The nozzle of a firefighting cannon forms its jet as a hollow ring of water round a fixed body in its mouth. This is that body.

- Datum: the end of a 16 mm stem on the nozzle's axis, tapped M8, which holds the body from behind. Plus is outward.
- The nozzle's mouth widens from 50 mm diameter at −2 to 60 mm at +5.
- The ring between mouth and body must pass 40 L/s at 10 bar; take a flow coefficient of 0.88.
- Beyond the mouth a sliding sleeve of at least 76 mm bore surrounds the body.
- Worst load: 10 bar on the whole back of the body, pushing it outward.
- It must be fitted and removed from the front.
- Fresh or dirty water, at up to 45 m/s.
- 100 a year.

At 10 bar water leaves at 44.7 m/s, so 40 L/s needs 0.040/(44.7 × 0.88) = 1,020 mm² of gap.

A cone of 120° gives this and spreads the water evenly. It widens from 20 mm at the stem to 58 mm over 11 mm. Its nearest point lies 5.7 mm from the mouth's outer edge, which makes a ring of 1,020 mm². A 4 mm rim follows, so the edge that sheds the water isn't thin.

The part is turned from 6061 bar and anodised.

One M8 screw from the front holds it. The full pressure on 58 mm pushes with 2.6 kN, which is 72 MPa in the screw's thread and 65 MPa under its head, which bears on a ring from 10 mm, the hole's broken edge, to 12.3 mm. The head sits on a 5 mm floor in a 15 mm counterbore, 8 mm deep, so it stands flush with the bottom of the shallow recess in the front face.

Four pockets of 8 mm in that recess take a pin spanner, which keeps the baffle from turning while the screw is tightened.

The model, in FreeCAD:

```python
"""Baffle."""

import math
import FreeCAD as App
import Part
from FreeCAD import Vector

CLEAR = {3: 3.4, 4: 4.5, 5: 5.5, 6: 6.6, 8: 9, 10: 11, 12: 13, 16: 18}  # clearance holes
BAFFLE_POCKET, BAFFLE_PCD = 8, 29  # for a pin spanner


def polar(d, count, start=0):
    return [(d / 2 * math.cos(math.radians(start + 360 * k / count)), d / 2 * math.sin(math.radians(start + 360 * k / count))) for k in range(count)]


def drill(shape, places, d, depth):
    """Holes that go in against each place's z."""
    return shape.cut([Part.makeCylinder(d / 2, depth, p - Vector(0, 0, depth)) for p in places])


def level(points, z):
    return [Vector(*p, z) for p in points]


BAFFLE_SEAT = 5

# Half section about Z. Square edges are broken.
edge = 0.5
bore = CLEAR[8] / 2
corners = [
    (20 / 2, 0),
    (58 / 2, 11),
    (58 / 2, 15 - edge),
    (58 / 2 - edge, 15),
    (44 / 2 + edge, 15),
    (44 / 2, 15 - edge),
    (44 / 2, 13),
    (15 / 2 + edge, 13),
    (15 / 2, 13 - edge),
    (15 / 2, BAFFLE_SEAT),
    (bore + edge, BAFFLE_SEAT),
    (bore, BAFFLE_SEAT - edge),
    (bore, edge),
    (bore + edge, 0),
]
points = [Vector(x, 0, z) for x, z in corners]
section = Part.Face(Part.makePolygon(points + points[:1]))

baffle = section.revolve(Vector(0, 0, 0), Vector(0, 0, 1), 360)
baffle = drill(baffle, level(polar(BAFFLE_PCD, 4, 45), 13), BAFFLE_POCKET, 2.5)

result = baffle
Part.show(result)
```
